- Joins motor, screw bearings and outer cage in an electric cylinder, and carries the leg's force round the motor.
- Datum: the motor's flange face, z = 0; bearing unit's face at z = 55.
- Motor: flange 80 square, spigot 70 x 3, four M6 screws on a 90 mm circle.
- Bearing unit: spigot 47.96 mm, 15 long, entering from the top. M6 x 75 screws on a 46.5 mm square come through from the motor side and go on into the barrel.
- Coupling: 44 mm across, z = 4 to 38.5. The clamp screw of its motor hub lies 14 mm off the axis at z = 10 and must be reached with the motor on; the other hub's is tightened before the housing goes on.
- Cage: four flat plates, 81 mm apart inside, with holes for M5 at 24 mm each side of the middle, z = 13, 24.5, 36 and 47.5.
- Peak 3.8 kN either way; about 15 kN in a rare hard stop.
- 360 a year.

The part must line up a motor and a screw and offer four flat sides, so it is milled from a 6061 block, 81 mm square and 55 long, and anodised.

A recess of 70 x 3.5 takes the motor's spigot. A 48 mm bore runs on through. It centres the bearing unit at the top and leaves 2 mm round the coupling.

The long screws' heads sink 10 mm into 11 mm counterbores, so the motor's flange seats flat over them. The motor has its own M6 threads in the corners, 13.5 mm deep, and comes off without opening the bearing side.

Each side has eight M5 threads, 9.5 mm deep. With 32 screws, a 15 kN stop asks about 470 N of each, which friction under the heads can hold. The blind holes end short of the long screws' holes.

A 6 mm hole in one side lets a key reach the clamp screw of the coupling's motor hub before the plates go on.

CAD program (FreeCAD, mm):

```python
"""Coupling housing."""

import math
import FreeCAD as App
import Part
from FreeCAD import Vector

METRIC = {4: (0.7, 3.3, 4.5, 9), 5: (0.8, 4.2, 5.5, 11.2), 6: (1, 5, 6.6, 13.4), 8: (1.25, 6.8, 9, 17.9)}
LEAD_IN = 0.5
CORE, CORE_R = 81, 2  # the housing's square and its corner radius
PLATE_TO = 233
CAGE_ROWS = [191 + 11.5 * k for k in range(4)]
CAGE_SCREW_X = 24
CAGE_THREAD = 9.5
MOTOR_FACE = 178
MOTOR_SPIGOT_D = 70
MOTOR_PCD = 90
MOTOR_BOLTS = MOTOR_PCD / math.sqrt(2)
HOUSING_L, HOUSING_BORE, PILOT_DEPTH, MOTOR_THREAD = PLATE_TO - MOTOR_FACE, 48, 3.5, 13.5
TIE, TIE_BORE, TIE_SEAT = 46.5, 11, 10  # screw square of ISO 15552, size 50
COUPLING_FROM = 182
CLAMP_Y = 14
CLAMP_AT = 6
ACCESS_D = 6
X, Y, Z = Vector(1, 0, 0), Vector(0, 1, 0), Vector(0, 0, 1)
QUARTERS = [App.Placement(Vector(), App.Rotation(Z, 90 * k)) for k in range(4)]
SQUARE = ((1, 1), (-1, 1), (-1, -1), (1, -1))


def drill_point(d):
    return d / 2 / math.tan(math.radians(59))


def drill_depth(size, thread):
    """How deep a blind hole is drilled for a thread of that length."""
    return round(thread + 1.5 * METRIC[size][0] + 0.2, 1)


def tapped(size, thread):
    """A blind tapped hole, down from z = 0."""
    core, deep = METRIC[size][1], drill_depth(size, thread)
    return Part.makeCylinder(size / 2, thread, Vector(0, 0, -thread)).multiFuse([
        Part.makeCylinder(core / 2, deep - thread, Vector(0, 0, -deep)),
        Part.makeCone(0, core / 2, drill_point(core), Vector(0, 0, -deep - drill_point(core))),
    ])


def side_places(heights, out=CORE / 2, across=CAGE_SCREW_X):
    """Screw places on the four sides of the cage; their z points outward."""
    return [q * App.Placement(Vector(out, s * across, z), App.Rotation(Y, 90))
            for q in QUARTERS for z in heights for s in (-1, 1)]


def square(side, z=0):
    return [Vector(x * side / 2, y * side / 2, z) for x, y in SQUARE]


ACCESS_Z = COUPLING_FROM + CLAMP_AT - MOTOR_FACE
HOUSING_ROWS = [row - MOTOR_FACE for row in CAGE_ROWS]

housing = Part.makeBox(CORE, CORE, HOUSING_L, Vector(-CORE / 2, -CORE / 2, 0))
housing = housing.makeFillet(CORE_R, [e for e in housing.Edges if e.BoundBox.ZLength > HOUSING_L / 2])

bore = Part.makeCone(MOTOR_SPIGOT_D / 2 + LEAD_IN, MOTOR_SPIGOT_D / 2, LEAD_IN).multiFuse([
    Part.makeCylinder(MOTOR_SPIGOT_D / 2, PILOT_DEPTH - LEAD_IN, Vector(0, 0, LEAD_IN)),
    Part.makeCylinder(HOUSING_BORE / 2, HOUSING_L - LEAD_IN - PILOT_DEPTH, Vector(0, 0, PILOT_DEPTH)),
    Part.makeCone(HOUSING_BORE / 2, HOUSING_BORE / 2 + LEAD_IN, LEAD_IN, Vector(0, 0, HOUSING_L - LEAD_IN)),
])
housing = housing.cut(bore)

for p in square(TIE):
    housing = housing.cut(Part.makeCylinder(METRIC[6][2] / 2, HOUSING_L, p))
    housing = housing.cut(Part.makeCylinder(TIE_BORE / 2, TIE_SEAT, p))

motor_screw = tapped(6, MOTOR_THREAD)
for p in square(MOTOR_BOLTS):
    place = App.Placement(p, App.Rotation(X, 180))
    housing = housing.cut(motor_screw.transformed(place.toMatrix()))

cage_screw = tapped(5, CAGE_THREAD)
for place in side_places(HOUSING_ROWS):
    housing = housing.cut(cage_screw.transformed(place.toMatrix()))

# for the key that clamps the coupling
housing = housing.cut(Part.makeCylinder(ACCESS_D / 2, CORE / 2, Vector(0, CLAMP_Y, ACCESS_Z), X))

result = housing.removeSplitter()
Part.show(result)
```
